Over the rear of a servo motor, this part protects an encoder board to IP65, at up to 105 °C. From the motor's flat rear face, rearward positive, a 46.2 mm boss rises to 14.2 mm, and wires above the board reach about 20 mm. A 1 mm gasket on the face must be squeezed to 0.8 mm by four M2.5 x 12 screws at (-17.2, 25.5) and quarter turns. Bolt heads 5.6 mm across and 4 mm high stand at (17, 26.8) and quarter turns. The face's corners are cut back to 20.2 mm from both centre lines, so that the motor's mounting screws can be reached. A lead outlet, 16.5 x 19.2 mm, sits on a flat at x = 27. Its M3 screw is at 13.8 mm, y = -12, and its wires enter 6 mm farther back. The lead may be pulled with 50 N. The room is 60 mm square and 39 mm deep; 50,000 are made a year.

Pockets, a flat and a wire entry in one shell suit moulding, and 50,000 a year pays for the tool. PBT-GF30 V0 stands 105 °C and is flame-retardant.

The shell is 24.2 mm high with 2 mm walls and 1° of draft. Its square base covers the gasket, and a narrower cup with flat pads rises from it. Four feet, 0.8 mm high, stand on the motor. They set the gasket's squeeze and take the screws' clamp, so the rim isn't bent.

Pockets in the base clear the bolt heads by 1 mm in height and about 0.3 mm at the side, and open outward, away from the seal. One slide forms the outlet's flat square to its screw, with both holes. The wall is 4 mm thick there for a 4 mm threaded insert, since an M3 thread in plastic would be a poor hold for a pulled lead. A 3.4 mm core, 13 mm deep, thins the outlet block's solid corner.

CAD program (CadQuery, mm):

```python
"""Encoder cover.

z = 0 is the face that presses on the gasket, 0.8 mm behind the motor's rear face; z runs rearward, x toward the lead outlet and y downward.
A station (_AT, at) is a distance behind the motor's front mounting face, which lies 61 mm before its rear face.
"""

from math import cos, radians, sin, tan
import cadquery as cq

SQUARE = 60
ARM_HALF, ARM_R, RELIEF_R = 20.2, 1.3, 4.5
BRACKET_AT, BRACKET_T = 56.5, 4.5
TIE_SPOT = (17, 26.8)
M25_CLEAR = 2.9
DRAFT_OUT = 2
GASKET_ROOM = 0.8
COVER_AT = BRACKET_AT + BRACKET_T + GASKET_ROOM
COVER_L, COVER_BASE_L, COVER_INSET, COVER_WALL, COVER_EDGE_R = 24.2, 7.1, 0.3, 2, 0.6
CUP_D, PAD_HALF, SIDE_PAD_HALF, PAD_REACH, BLOCK_FACE, BLOCK_TOP = 51.2, 12.5, 14.7, 28.4, 27, 21.7
BLOCK_WALL, BLOCK_WALL_FROM, RECESS_D, RECESS_W, RECESS_L = 4, 8, 52, 23, 4.7
ROOM_BEVEL = (3.6, 6.8)  # it leaves a full wall and sealing land beside the tie bolt's pocket
BLOCK_CORE_SPOT, BLOCK_CORE_D, BLOCK_CORE_L = (23.4, -17.9), 3.4, 13
HEAD_POCKET_W = 6.4
HEAD_POCKET_L = 4.2
FOOT_D = 5
COVER_SPOT = (-17.2, 25.5)
INSERT_D = 4
MOULD_DRAFT = 1
SHUT_OFF = 3  # the lean of a window's edges, along which a mould's halves shut on each other
ENCODER_OUTLET = dict(at=74.8, up=12, face=BLOCK_FACE, side=0, hole=(6, 4.4))


def turned(point, angle):
    a = radians(angle)
    return (point[0] * cos(a) - point[1] * sin(a), point[0] * sin(a) + point[1] * cos(a))


def pattern(point, count):
    return [turned(point, k * 360 / count) for k in range(count)]


def lean(height, angle):
    return height * tan(radians(angle))


COVER_SPOTS = pattern(COVER_SPOT, 4)


def outline(corners):
    """A face through corners (x, y) or (x, y, radius)."""
    points = [c[:2] for c in corners]
    sketch = cq.Sketch().polygon(points + points[:1])
    for x, y, radius in (c for c in corners if len(c) == 3):
        sketch = sketch.vertices(cq.selectors.NearestToPointSelector((x, y, 0))).fillet(radius).reset()
    return sketch


def drafted(sketch, start, height, angle, edge=0):
    """A sketch drawn up from z = start with draft, its top edge rounded."""
    body = cq.Workplane("XY", origin=(0, 0, start)).placeSketch(sketch).extrude(height, taper=angle)
    return body.faces(">Z").edges().fillet(edge) if edge else body


def bar(x, y, radius):
    """A rounded rectangle that reaches x and y from the centre."""
    return outline([(x, y, radius), (-x, y, radius), (-x, -y, radius), (x, -y, radius)])


def frame_corners(inset=0):
    """The motor's section: a square whose corners are relieved for the mounting screws."""
    far, near = SQUARE / 2 - inset, ARM_HALF - inset
    quarter = [(far, near, ARM_R), (near, near, RELIEF_R + inset), (near, far, ARM_R)]
    return [(*turned(c, 90 * k), c[2]) for k in range(4) for c in quarter]


def cover_room():
    """The faces that make up the inside of the encoder cover at its mouth."""
    reach, half = PAD_REACH - COVER_WALL, PAD_HALF - COVER_WALL
    side, thick, top = BLOCK_FACE - COVER_WALL, BLOCK_FACE - BLOCK_WALL, BLOCK_TOP - COVER_WALL
    return [
        cq.Sketch().circle(CUP_D / 2 - COVER_WALL),
        bar(half, reach, 1),
        outline([(0, half), (-reach, half, 1), (-reach, -half, 1), (0, -half)]),
        outline([(side, half, 1), (0, half), (0, -top), (thick - ROOM_BEVEL[0], -top, 3), (thick, ROOM_BEVEL[1] - top, 3),
                 (thick, -BLOCK_WALL_FROM, 0.8), (side, -BLOCK_WALL_FROM, 1)]),
    ]


def cover_recess():
    """The faces that make up what is cored out of the cover's base."""
    across = SQUARE - 2 * (COVER_INSET + COVER_WALL)
    return [cq.Sketch().circle(RECESS_D / 2), bar(across / 2, RECESS_W / 2, 1.5), bar(RECESS_W / 2, across / 2, 1.5)]


def corner_notch(spot, width):
    """Room round a screw in the section's arm on +y, open to the nearest corner."""
    r = width / 2
    way = r if spot[0] > 0 else -r
    x, y = spot[0] - way, spot[1] - r
    return outline([(x, y, r), (x + 3 * way, y), (x + 3 * way, y + 3 * r), (x, y + 3 * r)])


def head_pocket():
    """Room under the cover for a tie bolt's head."""
    return drafted(corner_notch(TIE_SPOT, HEAD_POCKET_W), 0, HEAD_POCKET_L, SHUT_OFF)


def outlet_plane(outlet, station=0):
    """The face that an outlet stands on, for a piece whose origin lies at that station."""
    return cq.Plane((outlet["face"], -outlet["up"], outlet["at"] - station), (0, 0, 1), (1, 0, 0))


pads = [
    bar(PAD_HALF, PAD_REACH, ARM_R),
    outline([(0, SIDE_PAD_HALF), (-PAD_REACH, SIDE_PAD_HALF, ARM_R), (-PAD_REACH, -SIDE_PAD_HALF, ARM_R), (0, -SIDE_PAD_HALF)]),
    outline([(PAD_REACH, PAD_HALF), (0, PAD_HALF), (0, -BLOCK_TOP), (PAD_REACH, -BLOCK_TOP)]),
]

# The cup with its flat pads; a slide forms the outlet's face square
part = drafted(cq.Sketch().circle(CUP_D / 2), COVER_BASE_L, COVER_L - COVER_BASE_L, MOULD_DRAFT, COVER_EDGE_R)
for pad in pads:
    part = part.union(drafted(pad, COVER_BASE_L, COVER_L - COVER_BASE_L, MOULD_DRAFT, COVER_EDGE_R))
part = part.cut(cq.Workplane("XY").box(10, 100, 100).translate((BLOCK_FACE + 5, 0, 0)))
part = part.union(drafted(outline(frame_corners(COVER_INSET)), 0, COVER_BASE_L, MOULD_DRAFT))
for sketch in cover_room():
    part = part.cut(drafted(sketch, 0, COVER_L - COVER_WALL, MOULD_DRAFT))
for sketch in cover_recess():
    part = part.cut(drafted(sketch, 0, RECESS_L, MOULD_DRAFT))
pocket = head_pocket()
for k in range(4):
    part = part.cut(pocket.rotate((0, 0, 0), (0, 0, 1), 90 * k))

# Four feet stand on the motor's rear face: they carry the screws' clamp and set the gasket's squeeze
foot = cq.Solid.makeCone(FOOT_D / 2 - lean(GASKET_ROOM, DRAFT_OUT), FOOT_D / 2, GASKET_ROOM, cq.Vector(0, 0, -GASKET_ROOM))
screw_hole = cq.Solid.makeCone(M25_CLEAR / 2, M25_CLEAR / 2 + lean(COVER_BASE_L, MOULD_DRAFT / 2), COVER_BASE_L + GASKET_ROOM,
                               cq.Vector(0, 0, -GASKET_ROOM))
for x, y in COVER_SPOTS:
    part = part.union(cq.Workplane(obj=foot.translate(cq.Vector(x, y, 0))))
for x, y in COVER_SPOTS:
    part = part.cut(cq.Workplane(obj=screw_hole.translate(cq.Vector(x, y, 0))))

# The lead's insert and the way for its cores through the wall
way_x, way_d = ENCODER_OUTLET["hole"]
part = part.cut(
    cq.Workplane(outlet_plane(ENCODER_OUTLET, COVER_AT))
    .circle(INSERT_D / 2)
    .moveTo(way_x, ENCODER_OUTLET["side"])
    .circle(way_d / 2)
    .extrude(-BLOCK_WALL - 2)
)

# The outlet block's thick corner is cored out from the rear
core = cq.Solid.makeCone(BLOCK_CORE_D / 2 - lean(BLOCK_CORE_L, MOULD_DRAFT), BLOCK_CORE_D / 2, BLOCK_CORE_L,
                         cq.Vector(*BLOCK_CORE_SPOT, COVER_L - BLOCK_CORE_L))
part = part.cut(cq.Workplane(obj=core))

result = part
```
